Design the pivot on which a prosthetic ankle rocks through 9°. It joins a lug to a fork and must turn with the lug. Positions are from the middle of the lug, along the pivot's axis.

- Lug: 9 mm bore, out to 7.8 mm each side.
- Fork: 9 mm plain bushes from 8.95 to 18.95 mm each side; outer faces at 20 mm.
- On each outer face lies a 1 mm washer, of 9.2 mm bore, under the 12 mm head of an M5 × 8 screw, which closes the pivot's end. The washers must stay free to turn.
- An M3 set screw in the lug points at the pivot's axis at mid-length, square to the load. Its 2 mm flat tip stops 3 mm from that axis.
- Load: 7.4 kN from the lug, at each step.
- Wet and sweaty; 1,500 needed a year.

The lug's load crosses to the bushes in two shear planes. A pin of 8.96 mm keeps at least 53 mm² there, beside the points of its end drillings, and sees 3.7 kN / 53 mm² = 70 MPa. Bending asks more of it. With the load spread evenly along lug and bushes, the moment at mid-length is 3.7 kN × (13.95 − 3.9) mm = 37 N m, which on a section modulus of 70.6 mm³ makes about 530 MPa. Its 0.04 mm of play lets it turn in the bushes. Stainless 420 resists sweat and can be hardened and ground for them. It must be hardened, to about 50 HRC: annealed, it yields at some 350 MPa and the pin would bend; hardened, it yields above 1300 MPa.

It is turned from bar, 42.3 mm long. That is 0.3 mm more than fork and washers together, so the end screws clamp on the pin and leave the washers free. Each end is tapped M5 for 9.5 mm and drilled 12 mm deep. The drill points end just outside the lug, so the pin is solid where it bends most.

The set screw needs a positive hold. A cross hole would weaken the middle, so there is only a 3.1 mm dimple, on the side where bending stress is nil. It is just deep enough for the screw's tip to seat on the cone that the drill leaves.

The model, in CadQuery:

```python
"""Ankle pin."""

from math import radians, tan
import cadquery as cq

LEVER = 20  # place of the pivot's axis, on the same scale as LUG_FACE_X, the lug's face where the set screw goes in
LEAD_IN = 0.4  # chamfer at the mouth of each fit
CHEEK_HALF = 20
PIN_D = 9
PIN_PLAY = 0.04
PIN_END_PLAY = 0.3
WASHER_T = 1
PIN_L = 2 * (CHEEK_HALF + WASHER_T) + PIN_END_PLAY
PIN_SCREW_D = 5
PIN_SCREW_PITCH = 0.8
PIN_TAP = 9.5
PIN_DRILL = 12
GRUB_L = 5
GRUB_TIP_D = 2
DIMPLE_D = 3.1
LUG_FACE_X = 28


def cone(d):
    """Length of a 118 degree drill point."""
    return d / 2 / tan(radians(59))


def turned(*outline):
    """A half section through points (diameter, z), to be revolved about the z axis."""
    return cq.Workplane("XZ").polyline([(d / 2, z) for d, z in outline]).close()


def drilled(d, depth):
    """A drilled hole with its point, from z = 0 down."""
    section = turned((0, 0), (d, 0), (d, -depth), (0, -depth - cone(d)))
    return section.revolve(360, (0, 0, 0), (0, 1, 0))


def pivot_pin():
    d, half = PIN_D - PIN_PLAY, PIN_L / 2
    screw_hole = (
        cq.Workplane("XY")
        .circle(PIN_SCREW_D / 2)
        .extrude(-PIN_TAP)
        .union(drilled(PIN_SCREW_D - PIN_SCREW_PITCH, PIN_DRILL))
        .translate((0, 0, half))
    )
    return (
        cq.Workplane("XY")
        .circle(d / 2)
        .extrude(half, both=True)
        .edges("%CIRCLE")
        .chamfer(LEAD_IN)
        .cut(screw_hole)
        .cut(screw_hole.mirror("XY"))
    )


def dimple_depth():
    """So deep that the set screw, flush with the lug's nose, seats on the drill's cone."""
    return PIN_D / 2 - (LUG_FACE_X - LEVER - GRUB_L) - cone(DIMPLE_D - GRUB_TIP_D)


dimple = (
    drilled(DIMPLE_D, dimple_depth())
    .rotate((0, 0, 0), (0, 1, 0), 90)
    .translate((PIN_D / 2, 0, 0))
)

result = pivot_pin().cut(dimple)
```
